A grill's fat drips through a drain into a small drawer, which slides on the floor of a galvanised heat shield. This part guides the drawer and stops it in the right place.

Datum: the outer face of the shield's front wall, and the top of its floor.
- The drawer is 156 mm wide with sides 30 mm high. It enters through an opening 159 mm wide, and its underside runs 1 mm above the floor.
- Its back must stop 224 mm behind the datum. The drain, 40 mm across, is then over it, centred at 146 mm.
- The drawer must slide out forwards without tools.
- Warm, greasy surroundings.
- 3,000 a year, fixed for good to the shield.

The drawer needs a track on three sides and nothing in front, so the guide is a shallow tray with one end missing. It is folded from 1 mm DX51D, the thickness that the drawer's running height allows. Its zinc matches the shield, to which it is spot-welded through the floor.

Inside, the guide is 158 mm wide, which gives the drawer 1 mm on each side. The walls are 15 mm high, half the height of the drawer's sides: enough to steer it, and low enough to wipe behind.

The rear wall's inner face lies at 224 mm and stops the drawer under the drain. That wall is 154 mm wide and stands free of the side walls, so the blank folds with open corners and needs no welding there. The floor begins 4 mm behind the datum, clear of the shield's front wall.

The part in OpenSCAD (millimetres):

```openscad
// Drawer guide, in the grill's coordinates: the datum on the shield lies at y = 114, z = 601, and the drawer comes out towards -y.

$fn = 96;

THIN = 1;
SHIELD_Y = 114;
SHIELD_Z = 600;
FOIL_L = 220;
FOIL_W = 150;
DRAWER_Z = SHIELD_Z + 2 * THIN;
DRAWER_X = FOIL_W / 2 + 3;
DRAWER_END = SHIELD_Y + FOIL_L + 4;

x = DRAWER_X + 2;
z = DRAWER_Z - THIN;
start = SHIELD_Y + 4;
end = DRAWER_END - THIN;
height = 15;

// Points of a quarter arc about c, from straight down to +x
function bend(c, r) =
    [for (i = [0 : $fn / 4]) let (a = -90 + 360 * i / $fn) c + r * [cos(a), sin(a)]];

// Section of a sheet that runs along +x from the origin and turns up at the given length
module bent_sheet(length) {
    c = [length - 2 * THIN, 2 * THIN];
    inner = bend(c, THIN);
    polygon(concat(
        [[0, 0]],
        bend(c, 2 * THIN),
        [[length, height], [length - THIN, height]],
        [for (i = [len(inner) - 1 : -1 : 0]) inner[i]],
        [[0, THIN]]
    ));
}

// The floor and the two side walls, open at both ends
module channel() {
    translate([0, end, z])
        rotate([90, 0, 0])
            linear_extrude(end - start)
                union() {
                    bent_sheet(x);
                    mirror([1, 0]) bent_sheet(x);
                }
}

// A square flange: the sheet arrives along y and turns up along z, and stops the drawer under the drain
module flange() {
    translate([-(x - 3), DRAWER_END - 2 * THIN, z])
        rotate([90, 0, 90])
            linear_extrude(2 * (x - 3))
                bent_sheet(3 * THIN);
}

union() {
    channel();
    flange();
}
```
